The steered nose leg of a small aircraft turns in two sealed 6002 bearings (15 x 32 x 9 mm), and one housing must hold them in line on a bulkhead; 12 a year, in spray and grit. With z up from the lower bearing's underside, the upper bearing starts at 36 mm, the bulkhead's face is 25 mm behind the steering axis with M5 screws coming through at 16.5 mm to each side, z 6 and 42 mm, and a tiller on a 20 mm collar sweeps at z 50 mm. A 3 mm servo shelf goes directly under the upper bearing, with M3 threads 17 mm ahead of the axis and 17 mm to each side, and the wheel pushes up the stem with 300 N, 10 mm behind the axis.

The offset push makes 3 N m, or 83 N on each bearing at 36 mm pitch. That is little, so alignment matters more than strength. I mill the block from 6061 and bore both seats in one pass from below, at 31.98 mm for a press fit.

The 300 N goes up through the upper bearing, so the bore stops 3 mm short of the top. The lip left there has a 27 mm opening, which clears the 20 mm collar. The lip's shear stress is only 300 / (π × 32 × 3) = 1 MPa. The shelf closes the seat from below, held by two countersunk M3 screws from the top.

Between the bearings I cut everything away from z 12 to 36 except a 5 mm web at the back. That saves weight and makes room for the shelf. The housings keep 6 mm of wall at the front and sides. The back is 9 mm deep behind the bore, and the M5 threads go in 10.5 mm beside it. The top at z 48 passes 2 mm under the tiller.

The part in CadQuery (millimetres):

```python
"""Stem block. One bore holds both 6002 bearings; the upper one lies between its lip and the steering shelf. The back stands on the nose bulkhead."""

import cadquery as cq

CAP_Y = -380
STEM_Y = -405
STEM_BLOCK, STEM_BLOCK_ZS, STEM_BLOCK_X, STEM_WEB, STEM_LIP, SHELF_SCREW = (44, 47, 12), (344, 380), 16.5, 5, 27, (17, -17)
STEM_SEAT = 31.98
PITCH = {3: 0.5, 4: 0.7, 5: 0.8, 6: 1, 16: 1, 22: 1}


def tap(body, plane, places, d, depth):
    """Blind threads, drilled three pitches deeper."""
    body = body.copyWorkplane(plane).pushPoints(places).circle(d / 2).cutBlind(depth)
    return body.copyWorkplane(plane).pushPoints(places).circle((d - PITCH[d]) / 2).cutBlind(depth + 3 * PITCH[d])


def mirrored(*points):
    return [(s * x, z) for x, z in points for s in (-1, 1)]


STEM_BLOCK_SCREWS = mirrored(*((STEM_BLOCK_X, z + STEM_BLOCK[2] / 2) for z in STEM_BLOCK_ZS))

width, deep, high = STEM_BLOCK
back, upper = CAP_Y - STEM_Y, STEM_BLOCK_ZS[1] - STEM_BLOCK_ZS[0]
top = upper + high

block = (
    cq.Workplane("XY", origin=(0, back - deep, 0))
    .box(width, deep, top, centered=(True, False, False))
    .edges("|Z and <Y").fillet(4)
    .edges("|Z and >Y").fillet(1)
)
block = block.copyWorkplane(cq.Workplane("XY")).circle(STEM_SEAT / 2).cutBlind(upper + 9)
block = block.copyWorkplane(cq.Workplane("XY")).circle(STEM_LIP / 2).cutBlind(top)
block = block.cut(
    cq.Workplane("XY", origin=(0, -deep, high))
    .box(2 * width, deep + back - STEM_WEB, upper - high, centered=(True, False, False))
)
block = (
    block.copyWorkplane(cq.Workplane("XY", origin=(0, 0, top)))
    .pushPoints(mirrored(SHELF_SCREW))
    .cskHole(2 * 1.7, 2 * 3.4, 90, depth=high + 1)
)
block = tap(
    block,
    cq.Workplane("XZ", origin=(0, back, 0)),
    [(x, z - STEM_BLOCK_ZS[0]) for x, z in STEM_BLOCK_SCREWS],
    5,
    10.5,
)

result = block
```
